This piece closes the rear of a robot joint's motor and carries the shaft's rear bearing, the brake and the electronics. z = 0 is the casing's end face, positive to the rear.

- Casing: bore 132 mm, outside 146 mm, three M4 threads on a 139 mm circle at 60°, 180° and 300°.
- Bearing 40 × 52 × 7 mm, from z −2 to 5. Its outer ring is glued in; a wave spring behind it, 1.5 mm high when fitted, pushes it forward.
- The shaft, 40 mm, runs on through.
- Brake, 10 N m, on the rear face: three M4 on 66 mm, at the same angles.
- Three posts with M4 studs, 8 mm long, on 90 mm at 0°, 120° and 240°. They bring heat from the drive board.
- Three motor leads of 4 mm, at radius 50 mm, 90°, and with them the winding thermistor's lead of 1.2 mm.

The bearing must run true to the casing's bore. 500 a year.

Bearing and casing have to share one axis, so I turn the locating pilot and the bearing's seat in one chucking. 6061 machines easily and carries the board's heat from the posts into the casing.

The thickness adds up from the bearing: 7 mm of ring, 1.5 mm of spring and a 2.5 mm lip to hold the spring make 11 mm. Of these, 2 mm are the pilot inside the casing and 9 mm the disc behind it. The lip's 48 mm bore supports the spring at the outer ring and clears the shaft.

The seat is 0.04 mm over the ring, a gap for glue in which the spring can still set the ring before it cures.

Brake and posts screw into through threads, 11 mm long, more than the studs' 8 mm. The brake's 10 N m puts only about 100 N on each screw. A 12 mm hole passes the bundled leads with a bush round them.

The part in CadQuery (millimetres):

```python
"""End shield 45. A wave spring preloads the rear bearing, whose outer ring is bonded into this seat. z runs from the housing's output face, so the casing's end face lies at z = 153 here."""

import cadquery as cq

CLEAR = {3: 3.4, 4: 4.5, 5: 5.5, 6: 6.6, 8: 9, 10: 11, 12: 13.5}
FIT = 0.04
LEAD_IN = 0.5
PRELOAD_GAP = 1.5
SHIELD_PILOT, SHIELD_LIP = 2, 2.5  # an end shield's pilot and its lip behind the wave spring

stator_d = 132
bearing = (40, 52, 7)  # bore, outside, width
shield_t = 9
m = 4
brake_pcd = 66
post_pcd = 90
lead = (50, 12)  # radius and diameter of the hole for the motor's leads

motor_end = 151
shield_z = motor_end + SHIELD_PILOT
brake_z = shield_z + shield_t
rear_bearing_z = brake_z - SHIELD_LIP - PRELOAD_GAP - bearing[2]
casing_d = stator_d + 2 * m + 6


def lip_d(bore, outside, *_):
    """The bore of a shoulder that touches a ball bearing's outer ring only."""
    return outside - (outside - bore) / 3


pilot_z, seat_end = motor_end, brake_z - SHIELD_LIP
seat_r, pilot_r = (bearing[1] + FIT) / 2, (stator_d - FIT) / 2
lip_r = lip_d(*bearing) / 2

shield = (
    cq.Workplane("XZ")
    .polyline([
        (seat_r, rear_bearing_z),
        (pilot_r, pilot_z),
        (pilot_r, shield_z),
        (casing_d / 2, shield_z),
        (casing_d / 2, brake_z),
        (lip_r, brake_z),
        (lip_r, seat_end),
        (seat_r, seat_end),
    ])
    .close()
    .revolve(360, (0, 0), (0, 1))
    .faces("<Z").edges().chamfer(LEAD_IN)
    .faces(">Z").edges(cq.selectors.RadiusNthSelector(-1)).chamfer(LEAD_IN)
)

result = (
    shield.faces(">Z").workplane(origin=(0, 0, brake_z))
    .polarArray((stator_d + casing_d) / 4, 60, 360, 3).hole(CLEAR[m])
    .polarArray(brake_pcd / 2, 60, 360, 3).hole(m)
    .polarArray(post_pcd / 2, 0, 360, 3).hole(m)
    .pushPoints([(0, lead[0])]).hole(lead[1])
)
```
